The lid of a foam-filled cooler hangs on hollow knuckles 66 mm wide, moulded in LDPE with a 3 mm skin. A 14 mm hole is drilled straight through each one, which lays the foam open to water. This part closes that hole off from the foam and carries a 10 mm stainless hinge pin, which must turn freely and slide in by hand. Fixed ears stand 1.5 mm from each face of the knuckle, so nothing may stick out that far. The pin can press sideways with 1,050 N when somebody leans on the open lid. The hinge sees salt water, sun and frost. With four to a cooler, that makes 16,000 a year.

Water must not get past either end, so the part has to become one with the skin. LDPE tube does that, because the same plastic welds to the knuckle at both faces.

The outside is 14 mm, to fill the drilled hole. The bore is 10.4 mm, giving the pin 0.4 mm of play, and 1.8 mm of wall remains. The length is the knuckle's own 66 mm, so the ends lie flush, where the weld is made, and stay clear of the ears. Over that length the pin bears with 1,050 / (10 × 66) = 1.6 MPa, low for LDPE, which yields at about 10 MPa.

A plain tube is sawn from stock and needs no mould. It has no collar, which would only use up the gap to the ears.

The part in CadQuery (millimetres):

```python
"""Knuckle liner."""

import cadquery as cq

KNUCKLE_W = 66
HINGE_D = 10
FREE = 0.4
HINGE_LINER = 14

d = HINGE_LINER
bore = HINGE_D + FREE
z0 = -KNUCKLE_W / 2

result = (
    cq.Workplane("XY", origin=(0, 0, z0))
    .circle(d / 2)
    .circle(bore / 2)
    .extrude(KNUCKLE_W)
)
```
